The scale plate of a round pressure gauge, 0 to 600 kPa, class 1.0.

- Datum: the pointer's axis, x right, y up, seen by the reader.
- Scale: zero at lower left (225° anticlockwise from x), 270° clockwise to full scale. Steps of 10 kPa must be readable from 2 m.
- Pointer: tip 57 mm from the axis, 3 mm in front of the dial. At rest it lies at 221.5° against a stop pin with a 1.6 mm shank, at (-36.4, -34.3).
- Three M2 tapped posts behind: (0, 10.5), (-13, -25), (13, -25). Screw heads are 1.6 mm high.
- A 2.7 mm shaft passes through the centre.
- The case is 148.2 mm across inside; the dial goes in from the front.
- Dry, -40 to +60 °C; 10,000 a year.

What counts is that the scale sits true to the holes. Scale, holes and outline are therefore laser cut in one set-up, in 0.76 mm aluminium sheet. The plate is painted white, and the ticks, 0.2 mm deep, are inked.

Of the sixty divisions of 10 kPa, all but the first are 4.5° wide, or 4.7 mm at the 60 mm scale radius. Ticks are 0.6 mm wide, about what the eye resolves at 2 m. Every fifth is longer, and every tenth gains a 2 mm wide bar. The pointer's tip overlaps the ticks by 2.5 mm, so there is no gap to judge across.

The first tick stands at 221.5°, where the pointer rests, and a short band marks the 3.5° below it. The 10 kPa tick is then only 1°, or 1 mm, further on. From 2 m the two run together, so this first step misses the brief and can only be read from close by. Nor does the pointer leave its pin below 7.8 kPa. Before the plate is made, the pin's hole must move to (-34.3, -36.4), so that the pointer rests at 225°. The first tick and its bar move to 225° too, and the band goes. The first step is then 4.5° wide like the others; the brief's rest angle and pin position change to match. The model below still has the pin's hole, first tick and bar in their old places, and the band.

The plate is 146 mm across, 1.1 mm clear of the case all round. Its 2.4 mm screw holes let it turn by up to 0.6°, against the 2.7° that class 1.0 allows. The centre hole is 9.5 mm and the pin's hole 1.8 mm.

With ticks alone, divisions can be counted but no pressure read. The plate therefore carries 0 to 600 at the seven bars, 8 mm high and centred 39 mm from the axis, with "kPa" at (0, -38), all cut and inked like the ticks. Their strokes are 1 mm wide, against the 0.6 mm that the eye resolves at 2 m. Three figures together are 18 mm wide, which leaves 1 mm to the nearest bar. The 0 stands at 225°, so it stays where it is when the first bar moves there.

The model, in CadQuery:

```python
"""Dial."""

from math import asin, cos, degrees, radians, sin
import cadquery as cq

SHEET = 0.76
DIAL_D, DIAL_HOLE, POSTS = 146, 9.5, [(0, 10.5), (-13, -25), (13, -25)]
SCALE_FROM, SWEEP, DIVISIONS, SCALE_R, TICK_DEPTH = 225, 270, 60, 60, 0.2
TICK_W, TICK_L, HALF_L, MAIN_W, MAIN_L, ZERO_BAND = 0.6, 5.5, 8.5, 2, 11, (54, 56)
REST = 221.5  # the stop pin holds the pointer at the top of the zero band
ROOT_W = 4.6
BLADE_L = 54
BLADE_W = 1.2
PIN_R = 50
PIN_D = 1.6
M2_WIDE = 2.4
FIGURE_R, FIGURE_W, FIGURE_H, FIGURE_PITCH, UNIT_AT = 39, 5, 8, 6.5, (0, -38)

# Figures and letters, drawn here so that no font is needed: the outline of each, then its hole if it has one
SIGNS = {
    "0": [[(1, 0), (4, 0), (5, 1), (5, 7), (4, 8), (1, 8), (0, 7), (0, 1)],
          [(1.5, 1), (3.5, 1), (4, 1.5), (4, 6.5), (3.5, 7), (1.5, 7), (1, 6.5), (1, 1.5)]],
    "1": [[(2, 0), (3, 0), (3, 8), (2, 8), (0.5, 6.5), (0.5, 5), (2, 6.5)]],
    "2": [[(0, 0), (5, 0), (5, 1), (1.5, 1), (5, 4.5), (5, 7), (4, 8), (1, 8), (0, 7), (0, 6), (1, 6), (1, 6.5),
           (1.5, 7), (3.5, 7), (4, 6.5), (4, 5), (0, 1)]],
    "3": [[(1, 0), (4, 0), (5, 1), (5, 3.5), (4.5, 4), (5, 4.5), (5, 7), (4, 8), (1, 8), (0, 7), (0, 6), (1, 6), (1, 6.5),
           (1.5, 7), (3.5, 7), (4, 6.5), (4, 5), (3.5, 4.5), (2, 4.5), (2, 3.5), (3.5, 3.5), (4, 3), (4, 1.5),
           (3.5, 1), (1.5, 1), (1, 1.5), (1, 2), (0, 2), (0, 1)]],
    "4": [[(3, 0), (4, 0), (4, 2), (5, 2), (5, 3), (4, 3), (4, 8), (3, 8), (0, 3), (0, 2), (3, 2)],
          [(1.2, 3), (3, 3), (3, 6)]],
    "5": [[(1, 0), (4, 0), (5, 1), (5, 4), (4, 5), (1, 5), (1, 7), (5, 7), (5, 8), (0, 8), (0, 4), (3.5, 4), (4, 3.5),
           (4, 1.5), (3.5, 1), (1.5, 1), (1, 1.5), (1, 2), (0, 2), (0, 1)]],
    "6": [[(1, 0), (4, 0), (5, 1), (5, 4), (4, 5), (1, 5), (1, 6.5), (1.5, 7), (3.5, 7), (4, 6.5), (4, 6), (5, 6),
           (5, 7), (4, 8), (1, 8), (0, 7), (0, 1)],
          [(1.5, 1), (3.5, 1), (4, 1.5), (4, 3.5), (3.5, 4), (1, 4), (1, 1.5)]],
    "k": [[(0, 0), (1, 0), (1, 1.5), (2.25, 2.75), (3.8, 0), (5, 0), (3, 3.5), (5, 5.5), (3.5, 5.5), (1, 3), (1, 8), (0, 8)]],
    "P": [[(0, 0), (1, 0), (1, 3), (4, 3), (5, 4), (5, 7), (4, 8), (0, 8)],
          [(1, 4), (3.5, 4), (4, 4.5), (4, 6.5), (3.5, 7), (1, 7)]],
    "a": [[(1, 0), (5, 0), (5, 5.5), (1, 5.5), (0, 4.5), (0, 1)],
          [(1.5, 1), (4, 1), (4, 4.5), (1.5, 4.5), (1, 4), (1, 1.5)]],
}


def polar(r, angle, about=(0, 0)):
    return about[0] + r * cos(radians(angle)), about[1] + r * sin(radians(angle))


BLADE_AT_PIN = ROOT_W + (BLADE_W - ROOT_W) * PIN_R / BLADE_L
STOP_PIN = polar(PIN_R, REST + degrees(asin((BLADE_AT_PIN + PIN_D) / 2 / PIN_R)))


def scale_marks():
    """(angle, inner radius, outer radius, width) of each tick, and of the zero band."""
    marks = [((SCALE_FROM + REST) / 2, *ZERO_BAND, ZERO_BAND[1] * radians(SCALE_FROM - REST))]
    for i in range(DIVISIONS + 1):
        angle = min(SCALE_FROM - i * SWEEP / DIVISIONS, REST)
        marks.append((angle, SCALE_R - (TICK_L if i % 5 else HALF_L), SCALE_R, TICK_W))
        if i % 10 == 0:
            marks.append((angle, SCALE_R - MAIN_L, SCALE_R - TICK_L, MAIN_W))
    return marks


dial = (
    cq.Workplane("XY")
    .circle(DIAL_D / 2)
    .circle(DIAL_HOLE / 2)
    .pushPoints(POSTS)
    .circle(M2_WIDE / 2)
    .pushPoints([STOP_PIN])
    .circle((PIN_D + 0.2) / 2)
    .extrude(-SHEET)
)

scale = cq.Sketch()
for angle, inner, outer, width in scale_marks():
    scale = scale.push([polar((inner + outer) / 2, angle)]).rect(outer - inner, width, angle=angle)
scale = scale.reset().clean()

texts = [("kPa", UNIT_AT)]
for i in range(0, DIVISIONS + 1, 10):
    texts.append((str(10 * i), polar(FIGURE_R, SCALE_FROM - i * SWEEP / DIVISIONS)))

figures = cq.Workplane("XY")
for text, (x, y) in texts:
    left, foot = x - (FIGURE_W + (len(text) - 1) * FIGURE_PITCH) / 2, y - FIGURE_H / 2
    for i, sign in enumerate(text):
        for ring in SIGNS[sign]:
            figures = figures.polyline([(left + i * FIGURE_PITCH + u, foot + v) for u, v in ring]).close()

marked = dial.cut(figures.extrude(-TICK_DEPTH))
result = marked.cut(cq.Workplane("XY").placeSketch(scale).extrude(-TICK_DEPTH))
```
